- Handle of an extending pickup tool, held in an oily hand.
- Datum: its front face, z = 0, with z running to the tail.
- It goes on from behind over a steel tube, 10 mm across, which ends at z = 111.5; the last 0.5 mm is necked to 9.5 mm. Its wall is only 0.2 mm, and a plastic plug closes it, flush with its end.
- From z = 0 to 8 a hard plastic sleeve surrounds the tube, 12.4 mm across at the front and 12.2 mm at its end. It belongs to a collar, 13 mm across, that stands 6 mm out in front of z = 0.
- The hand pulls it back along the tube with up to 60 N, and the palm pushes on its tail with up to 200 N.
- Room: the tail may reach z = 119, and the tool lies in a pocket 25 mm wide and deep.
- Cheap tool, 200,000 a year.

An oily hand must pull 60 N without slipping, so the grip is soft thermoplastic rubber with four finger ridges, 3 mm high at a pitch of 20.5 mm. Over them it measures 19 mm, well inside the pocket.

No glue is needed if the rubber is stretched. The bore is 11.8 mm on the sleeve and tapers from 9.8 to 9.4 mm on the tube, 2 to 6% under size. Cones lead on to both. The hold is to be tested on samples.

The closed tail would trap air as the grip is pushed on, so a hole vents it, narrowing to 2 mm at the point. The floor at z = 111.5 rests on the tube's end and its plug and takes the palm's push.

It is injection moulded. The two halves part through the crests of the ridges, so nothing is undercut, and the tail hole lets the long core pin be held at both ends. The thickest rubber is about 6 mm, under a ridge.

The part in FreeCAD (millimetres):

```python
"""Grip."""

from math import cos, pi

import FreeCAD as App
import Part
from FreeCAD import Vector

TUBE_D = (10, 9, 8, 7, 6, 5)
BASE_L = 151.5
GRIP_L, BASE_SHOWING = 116.5, 34
GRIP_R = ((0, 7.3), (12, 7.6), (30, 7.8), (55, 8), (80, 7.9), (96, 7.7), (108, 7.3))  # (z, radius)
TAIL = ((111.5, 6.4), (114.5, 4), (GRIP_L, 1.6))  # (z, radius)
RIDGES, RIDGE_AT, RIDGE_PITCH, RIDGE_H = 4, 35, 20.5, 3
COLLAR_L = 6
CORE_D, CORE_L = 12.4, 8  # the collar's sleeve inside the grip
GRIP_STRETCH = 0.6
BORE_TAPER, BORE_LEAD, VENT_D = 0.4, 2.5, 2  # the grip's bore widens toward its mouth and is vented at the tail
GRIP_DEPTH = BASE_L - BASE_SHOWING - COLLAR_L


def grip_outside():
    """Oval sections that swell toward +x at each finger ridge, and a pointed tail."""
    back = Part.BSplineCurve()
    back.interpolate([Vector(z, r, 0) for z, r in GRIP_R])
    tail_at, tail_r = GRIP_R[-1]
    steps = 42
    sections = []
    for point in back.toShape().discretize(steps + 1):
        z, r = point.x, point.y
        phase = (z - RIDGE_AT) / RIDGE_PITCH
        swell = RIDGE_H * cos(pi * phase) ** 2 if -0.5 < phase < RIDGES - 0.5 else 0
        ellipse = Part.Ellipse(Vector(swell / 2, 0, z), r + swell / 2, r)
        sections.append(Part.Wire(ellipse.toShape()))
    body = Part.makeLoft(sections, True, False, False, 8)

    curve = Part.BSplineCurve()
    curve.interpolate(
        Points=[Vector(tail_r, 0, tail_at)] + [Vector(r, 0, z) for z, r in TAIL],
        InitialTangent=Vector(0, 0, 1),
        FinalTangent=Vector(-1, 0, 0.7),
    )
    sides = Part.makePolygon([
        Vector(TAIL[-1][1], 0, GRIP_L),
        Vector(0, 0, GRIP_L),
        Vector(0, 0, tail_at),
        Vector(tail_r, 0, tail_at),
    ])
    tail = revolved(Part.Wire([curve.toShape()] + sides.Edges))
    return body.fuse(tail)


def grip_bore():
    """Smaller than collar and base tube, so that the rubber grips them; a cone leads on to each."""
    mouth, floor = CORE_D - GRIP_STRETCH, TUBE_D[0] - GRIP_STRETCH
    return turned([(0, 0), (CORE_D, 0), (mouth, GRIP_STRETCH), (mouth, CORE_L), (floor + BORE_TAPER, CORE_L + BORE_LEAD),
                   (floor, GRIP_DEPTH), (2 * VENT_D, GRIP_DEPTH), (VENT_D, GRIP_L), (0, GRIP_L)])


def turned(outline):
    """A piece revolved from (diameter, z) corners."""
    points = [Vector(d / 2, 0, z) for d, z in outline]
    return revolved(Part.makePolygon(points + points[:1]))


def revolved(wire):
    return Part.Face(wire).revolve(Vector(0, 0, 0), Vector(0, 0, 1), 360)


result = grip_outside().cut(grip_bore())
Part.show(result)
```
